On a drink serving robot arm, this piece joins the fixed base to the slewing reducer and carries the inner edge of the plinth's 3 mm top sheet. Heights count from that sheet's upper face: the base's collar ends at -10 with a 128 mm bore 4 deep, and is open for a belt beyond 56 mm ahead of the axis; the reducer's 110 mm flange bolts up to the -10 level with twelve M4 on a 102 circle, and its 90 mm output passes upward to a turret that starts at +12; the sheet has a 173 mm hole and lies on foam squeezed to 1.35; an M8 stop pin stands at radius 75 in front and a 3 mm setting pin at 61.5 behind. Also behind, a 6 mm dowel at radius 72 goes through into the collar, and a 4 mm pin at radius 51 stands 4 mm up out of the reducer's flange. A V-ring on the output, its lip 103 mm across, runs on this piece's upper face and keeps drink out of the gap round the output. It takes 82 Nm of slewing torque, 170 Nm of tilting, 200 N from a hand on the sheet, and spilt drinks; 60 are needed a year.

Nearly every face is round about one axis, so the ring is turned from 6061-T6, drilled and anodised. Its body runs from -10 to +2, which leaves 10 mm under the turret.

A 127.95 mm spigot, 3 deep, centres it in the collar. A 110 mm register of the same depth centres the reducer, and the 92 mm bore clears the output by 1 mm all round. The ledge is 184 mm across at -4.35, so the sheet overlaps it by 5.5 mm. Above it the 166 mm rim stands 3.5 mm inside the sheet's hole.

Six M6 on a 144 circle go in from above, with none in front, where the collar is open. Tilting loads the worst one with less than 1 kN. Their heads are sunk 6.5 mm, with 5.5 mm left beneath. The reducer's M4 threads are blind from below, so drink cannot run down them.

CAD program (build123d, mm):

```python
"""Base ring."""

import math
from collections import namedtuple
from build123d import *

Gear = namedtuple("Gear", "flange flange_t pcd count screw hub hub_h body body_l out out_l out_pcd out_count out_screw shaft shaft_l hollow dowel dowel_at")
GEAR_1 = Gear(110, 13, 102, 12, 4, 60, 4, 0, 0, 90, 24, 77, 8, 4, 38, 37, 29, 4, (38.5, 180))
DOWEL_OUT = 4
FIT = 0.05  # comes off each spigot
ZERO_PIN = 3
ZERO_R = 61.5
STOCK = 2  # on machined faces
LEAD_IN = 0.5
GASKET_GAP = 1.35
PEDESTAL_TOP_T = 3
RING_D, RING_TOP, RING_SEAT, RING_PCD, RING_SPIGOT = 166, 2, -10, 144, 128
RING_LEDGE = 184  # carries the inner edge of the deck on a foam ring
STOP_PIN, STOP_PIN_R = (12, 8.5, 8, 10), 75  # diameter, height, thread and its length
DOWN = (Align.CENTER, Align.CENTER, Align.MAX)
PITCH = {2.5: 0.45, 3: 0.5, 4: 0.7, 5: 0.8, 6: 1, 8: 1.25}
TAP_DRILL = {2.5: 2.05, 3: 2.5, 4: 3.3, 5: 4.2, 6: 5, 8: 6.8}
CLEAR = {2.5: 2.9, 3: 3.4, 4: 4.5, 5: 5.5, 6: 6.6, 8: 9}


def side(z):
    """Faces up, at height z; sketch (x, y)."""
    return Plane.XY.offset(z)


def left(z):
    """Faces down, at height -z; sketch (x, -y)."""
    return Plane((0, 0, -z), (1, 0, 0), (0, 0, -1))


def polar(r, angle, centre=(0, 0)):
    return centre[0] + r * math.cos(math.radians(angle)), centre[1] + r * math.sin(math.radians(angle))


def bolt_circle(pcd, count, start=None, centre=(0, 0)):
    start = 180 / count if start is None else start
    return [polar(pcd / 2, start + 360 * k / count, centre) for k in range(count)]


def outline(points, radius=0, inset=0):
    area = sum(a[0] * b[1] - a[1] * b[0] for a, b in zip(points, [*points[1:], points[0]]))
    with BuildSketch() as s:
        Polygon(*(points if area > 0 else points[::-1]), align=None)
        if inset:
            offset(amount=-inset, kind=Kind.INTERSECTION)
        if radius:
            fillet(s.vertices(), radius)
    return s.sketch


def discs(d, *spots):
    with BuildSketch() as s:
        with Locations(*(spots or [(0, 0)])):
            Circle(d / 2)
    return s.sketch


def prism(plane, sketch, height, mode=Mode.ADD):
    """Extrudes a sketch from a plane; a negative height goes behind it."""
    return extrude(plane * sketch, abs(height), dir=plane.z_dir * math.copysign(1, height), mode=mode)


def turned(profile, mode=Mode.ADD):
    """Revolves a profile of (diameter, z) about z."""
    return revolve(Plane.XZ * outline([(d / 2, z) for d, z in profile]), Axis.Z, mode=mode)


Cut = namedtuple("Cut", "kind plane where size depth note")


def recess(plane, spots, d, depth, note):
    return Cut("recess", plane, spots, d, depth, note)


def drill(plane, spots, d, depth, note):
    return Cut("drill", plane, spots, d, depth, note)


def ream(plane, spots, d, depth, note, through=True):
    return Cut("ream" if through else "blind ream", plane, spots, d, depth, note)


def tap(plane, spots, m, depth, note, through=False):
    return Cut("tap through" if through else "tap", plane, spots, m, depth, note)


def machine(cuts):
    for cut in cuts:
        if cut.kind == "face":
            prism(cut.plane, cut.where, 3 * STOCK, Mode.SUBTRACT)
        elif cut.kind in ("pocket", "walls"):
            prism(cut.plane, cut.where, -cut.depth, Mode.SUBTRACT)
        elif cut.kind != "lead-in":
            prism(cut.plane, discs(cut.size, *cut.where), -cut.depth, Mode.SUBTRACT)
        if cut.kind == "tap":
            prism(cut.plane, discs(TAP_DRILL[cut.size], *cut.where), -cut.depth - 2 * PITCH[cut.size], Mode.SUBTRACT)
        if cut.kind == "blind ream":
            prism(cut.plane, discs(cut.size - 0.2, *cut.where), -cut.depth - 0.5, Mode.SUBTRACT)
        if cut.kind == "countersink":
            with Locations(cut.plane), Locations(*cut.where):
                Cone(cut.size / 2, cut.size, cut.size / 2, align=DOWN, mode=Mode.SUBTRACT)
        if cut.kind in ("bore", "lead-in"):
            with Locations(cut.plane), Locations(*cut.where):
                Cone(cut.size / 2, cut.size / 2 + LEAD_IN, LEAD_IN, align=DOWN, mode=Mode.SUBTRACT)


def flange_holes(gear, x=0):
    return bolt_circle(gear.pcd, gear.count, centre=(x, 0))


RING_SCREWS = bolt_circle(RING_PCD, 8)[1:-1]
DECK_SEAT = -PEDESTAL_TOP_T - GASKET_GAP
RING_DOWEL = [(-RING_PCD / 2, 0)]


def ring_profile():
    c, spigot, low = LEAD_IN, RING_SPIGOT - FIT, RING_SEAT - 3
    inside = [(GEAR_1.flange + 2 * c, low), (GEAR_1.flange, low + c), (GEAR_1.flange, RING_SEAT), (GEAR_1.out + 2, RING_SEAT), (GEAR_1.out + 2, RING_TOP)]
    return [*inside, (RING_D - 2, RING_TOP), (RING_D, RING_TOP - 1), (RING_D, DECK_SEAT), (RING_LEDGE - 1, DECK_SEAT), (RING_LEDGE, DECK_SEAT - c), (RING_LEDGE, RING_SEAT),
            (spigot, RING_SEAT), (spigot, low + c), (spigot - 2 * c, low)]


def ring_cuts():
    return [recess(side(RING_TOP), RING_SCREWS, 12, 6.5, "counterbores"),
            drill(side(RING_TOP - 6.5), RING_SCREWS, CLEAR[6], 5.5, "screw holes"),
            tap(side(RING_TOP), [(STOP_PIN_R, 0)], STOP_PIN[2], RING_TOP - RING_SEAT, "J1 stop pin", True),
            ream(side(RING_TOP), RING_DOWEL, 6, RING_TOP - RING_SEAT, "ring dowel"),
            ream(side(RING_TOP), [(-ZERO_R, 0)], ZERO_PIN, 6, "J1 zero hole", False),
            ream(left(-RING_SEAT), [(-GEAR_1.pcd / 2, 0)], GEAR_1.dowel, DOWEL_OUT + 0.5, "J1 reducer dowel", False),
            tap(left(-RING_SEAT), flange_holes(GEAR_1), GEAR_1.screw, 8.5, "J1 reducer screws")]


with BuildPart() as p:
    turned(ring_profile())
    machine(ring_cuts())

result = p.part
```
